Each side of a toy robot's head has a lit ear. This part is the raised ring between the head and the ear's lens. Heights are from the head's flat.

1. It stands on a round flat, 61 mm across. From an upright line through its middle, where the head's two halves meet, the flat falls away by 1° to the front and to the back.
2. The lens is a disc 35 mm across with its underside at 9.4 mm. Under it a ring, 23.8 mm across and 2 mm deep, has to be centred.
3. Light enters through two 7 mm windows in the flat, 10 mm to each side of the axis, and must reach the lens and show nowhere else.
4. A stem, 5.5 to 5.7 mm thick inside this part, runs along the axis. It keeps the lens in place, and the lens traps this part against the flat with up to 0.1 mm of play.
5. It is in full view, indoors, and the toy will fall on it.
6. 200,000 a year.

The lens traps this part, so it needs no fixing of its own. It only has to space, centre and hide. I make it a hollow cone, moulded in white ABS, which takes knocks. Whether a faint glow shows through the wall is to be tested.

The foot is 56 mm across and leaves a border of the flat showing. But 28 mm from its middle line the flat has fallen by 28 × tan 1° = 0.5 mm. A plane foot would bear only above and below the axis, could rock, and would let light out through gaps of up to 0.5 mm at the front and back, which misses need 3. So the foot follows both slopes, and reaches 0.5 mm lower at its front and back; that leaves no gap but what the 0.1 mm of play allows. Whether light shows there is to be tested too. The part fits in two positions, half a turn apart. From a rim 3 mm high, and 3.5 mm at the front and back, the cone steps in and rises to a flat top at 9.4 mm, 38 mm across before its edge is rounded, so it frames the 35 mm lens. The hole is 24 mm, which gives the lens's ring 0.2 mm of play, and its edge is 2 mm deep, as deep as that ring.

The lower foot asks something of the head's designer. The ears are laid in the head's front half before the back half closes, and the back half's edge, where the flat is highest, has to pass under the foot. Up to 0.5 mm is in its way at each ear. I ask that the back half be squeezed by that much as it goes on; whether it gives so far by hand is to be tried on the first mouldings.

The inside follows the outside at about 2 mm, so the wall cools evenly and both windows open into one clear room. Apart from the short edge of the hole, every side leans toward the top, so the part leaves a plain two-part mould without slides. The mould parts along the foot's two slopes, and the gate is at the rim.

CAD program (CadQuery, mm):

```python
"""Ear cup. A cone on a stepped rim. Z runs out along the ear's axis from the head's centre, and X fore and aft; the ridge of the head's flat is at EAR_BASE."""

import math
import cadquery as cq

WALL = 2
EAR_BASE = 42.6
DRAFT = 1  # by which the head's flat falls to the front and to the back
EAR_D = 56
EAR_TOP = 52
EAR_HOLE_D = 24
EAR_RIM_H, EAR_RIM_STEP = 3, 1.4
EAR_LENS_D = 35


def outline(corners):
    """A closed profile through corners (u, v) or (u, v, radius)."""
    points = [c[:2] for c in corners]
    profile = cq.Sketch().polygon(points + points[:1])
    for corner in corners:
        if len(corner) > 2:
            u, v, radius = corner
            profile = profile.reset().vertices(cq.selectors.NearestToPointSelector((u, v, 0))).fillet(radius)
    return profile.reset()


def turned(corners):
    """The outline (r, z) turned about Z."""
    return cq.Workplane("XZ").placeSketch(outline(corners)).revolve(360, (0, 0, 0), (0, 1, 0)).rotate((0, 0, 0), (0, 0, 1), 53)


def head_flat():
    """The head under the part: a ridge along Y, with a slope to each side."""
    low = EAR_BASE - EAR_D * math.tan(math.radians(DRAFT))
    return cq.Workplane("XZ").polyline([(-EAR_D, low), (EAR_D, low), (0, EAR_BASE)]).close().extrude(EAR_D, both=True)


r, top, step = EAR_D / 2, EAR_LENS_D / 2 + 1.5, EAR_BASE + EAR_RIM_H
foot = EAR_BASE - 0.6  # just past the lowest point of the slopes, to which it is cut back
cup = turned([(r, foot), (r - 0.2, step, 0.5), (r - EAR_RIM_STEP, step), (r - EAR_RIM_STEP - 0.3, step + 1.8, 1.2), (top, EAR_TOP, 1.5), (EAR_HOLE_D / 2, EAR_TOP),
              (EAR_HOLE_D / 2, EAR_TOP - WALL), (top - 0.7, EAR_TOP - WALL, 0.5), (r - 3.4, step + 0.5, 0.5), (r - WALL, foot)])

result = cup.cut(head_flat())
```
